- Joins two folding blades to a drone's motor.
- Datum: rotor axis at the motor's top face, z up.
- Motor: four M3 screws on a 20 mm circle, 5 mm of thread available; a shaft head 11 mm across and 1.5 high at the centre.
- Blades pivot at y = ±24. Each root is 6.5 mm thick, 25 mm across, with a 10.24 mm bore.
- Each pivot's stack: spring washer in a 1 mm gap, root, 1 mm slip washer, then a 2 mm plate across both, held by an M4 × 16 screw at each pivot.
- At 6,200 rpm each blade pulls outward with about 2 kN; lift is 110 N.
- Blades are swung by hand and must be changeable with a key.
- Rain, spray, grit; 18,000 a year.

A blade's 2 kN pull decides this part. Separate pivot pins could work loose, so I mill both 10 mm trunnions from the solid with the hub, in 7075-T6, from flat bar in two set-ups. It is deburred and anodised.

The pull acts 4.25 mm above the hub. If the plate gave no help, a trunnion with its 4.2 mm screw hole would see 2,000 × 4.25 / 95 = 89 MPa at its foot. A 1 mm fillet eases that corner. The trunnions stand 8.5 mm high, the sum of gap, root and slip washer, so the plate seats on them and the blades stay free to swing. The M4 screws pass through and bite in the hub below.

The hub is 7 mm thick, which leaves 5 mm of each M3 × 12 screw for the motor. An 11.15 mm bore centres it on the shaft's head. The waist widens to 28 mm, leaving 2.3 mm outside the M3 holes.

The model, in CadQuery:

```python
"""Propeller hub."""

import cadquery as cq

M3_CLEAR = 3.4
SHAFT_HEAD = (11, 1.5)
HUB_T = 7
HUB_END_R = 10
HUB_CIRCLE = 20
BLADE_PIVOT = 24
WAVE_GAP = 1
ROOT_T = 6.5
WASHER_T = 1
TRUNNION_D, TRUNNION_BORE, TRUNNION_FILLET, TRUNNION_H = 10, 4.2, 1, WAVE_GAP + ROOT_T + WASHER_T  # each bears 2 kN at full speed

HUB_WAIST, HUB_BORE = 14, SHAFT_HEAD[0] + 0.15


def at_pivots(d, z0, z1):
    """A rod on each blade pivot, d across, from z0 to z1."""
    return (
        cq.Workplane("XY", origin=(0, 0, z0))
        .pushPoints([(0, -BLADE_PIVOT), (0, BLADE_PIVOT)])
        .circle(d / 2)
        .extrude(z1 - z0)
    )


hub = (
    cq.Workplane("XY")
    .slot2D(2 * BLADE_PIVOT + 2 * HUB_END_R, 2 * HUB_END_R, 90)
    .extrude(HUB_T)
    .union(cq.Workplane("XY").circle(HUB_WAIST).extrude(HUB_T))
)
hub = (
    hub.edges("|Z")
    .edges(cq.selectors.BoxSelector((-HUB_END_R - 0.1, -HUB_WAIST, -1), (HUB_END_R + 0.1, HUB_WAIST, HUB_T + 1)))
    .fillet(8)
)

hub = hub.cut(cq.Workplane("XY").circle(HUB_BORE / 2).extrude(HUB_T))  # pilot on the shaft's head
hub = hub.cut(cq.Workplane("XY").polarArray(HUB_CIRCLE / 2, 45, 360, 4).circle(M3_CLEAR / 2).extrude(HUB_T))

hub = hub.union(at_pivots(TRUNNION_D, 0, HUB_T + TRUNNION_H))
hub = (
    hub.edges("%CIRCLE")
    .filter(lambda e: abs(e.Center().z - HUB_T) < 1e-4 and abs(e.radius() - TRUNNION_D / 2) < 1e-4)
    .fillet(TRUNNION_FILLET)
)

# each screw passes through its trunnion, and clamps the plate down on it
hub = hub.cut(at_pivots(4, 0, HUB_T)).cut(at_pivots(TRUNNION_BORE, HUB_T, HUB_T + TRUNNION_H))

result = hub
```
